- Core of a friction wheel that drives a robot along a rail. Datum: the wheel's lower face; its axis is upright.
- A polyurethane tread is moulded on: 120 across, 30 wide, at least 6 thick. It passes on the full torque and must not peel or slip off.
- Shaft: 25 across up to height 10, then a 20 mm seat to 29.5, with a 6 × 6 × 14 round-ended key standing out by 2.5. A screw and a 24 mm washer clamp from above.
- Radial load 860 N, from two clamp springs of 430 N each. Torque 11.4 N m in steady climbing, 26 N m when the brake holds its most.
- Wet galleries; 240 a year.

The tread's bond matters most. The hub's rim is 106 across, which leaves 7 mm of polyurethane, and it is knurled against slipping. At both faces the hub steps down to 68 for a depth of 3, so the tread wraps round the rim and can't slide off.

A recess 62 across and 10 deep lets the shaft's thick part reach into the wheel. The step down to 20 mm then lies only 5 below the tread's middle, where the 860 N hardly bends it.

The bore is 20 H7 with a 6 mm keyway, broached right through. At 26 N m the key presses with 2,600 N on 8 × 2.5 mm, or 130 MPa, about half of what 6061-T6 yields at. Turned aluminium is therefore enough, and lighter than steel.

CAD program (FreeCAD, mm):

```python
"""Drive wheel hub. Bore 20 H7 with a keyway to DIN 6885; the rim is knurled for the tyre."""

import FreeCAD as App
import Part
from FreeCAD import Vector

LEAD_IN = 0.5
WHEEL_W = 30
HUB_D, HUB_FACE_D, HUB_RECESS_D, HUB_RECESS, TYRE_CHEEK = 106, 68, 62, 10, 3
WHEEL_BORE = 20
WHEEL_KEYWAY = (6, 2.8)


def stepped(steps, lead=LEAD_IN):
    """Half the section of a stepped shaft or bore, from (diameter, where it ends); both ends get the lead-in."""
    points, z = [], 0
    for d, end in steps:
        points += [(d / 2, z), (d / 2, end)]
        z = end
    (r0, z0), (r1, z1) = points[0], points[-1]
    ends = [(r0 - lead, z0), (r0, z0 + abs(lead))], [(r1, z1 - abs(lead)), (r1 - lead, z1)]
    return ends[0] + points[1:-1] + ends[1]


def turned(outside, bore):
    """A round piece about z."""
    points = stepped(outside) + stepped(bore, -LEAD_IN)[::-1]
    section = Part.makePolygon([Vector(r, 0, z) for r, z in points + points[:1]])
    return Part.Face(section).revolve(Vector(0, 0, 0), Vector(0, 0, 1), 360)


def keyway(d, side, depth):
    return Part.makeBox(d / 2 + depth, side, WHEEL_W, Vector(0, -side / 2, 0))


hub = turned([(HUB_FACE_D, TYRE_CHEEK), (HUB_D, WHEEL_W - TYRE_CHEEK), (HUB_FACE_D, WHEEL_W)], [(HUB_RECESS_D, HUB_RECESS), (WHEEL_BORE, WHEEL_W)])
hub = hub.cut(keyway(WHEEL_BORE, *WHEEL_KEYWAY))

result = hub
Part.show(result)
```
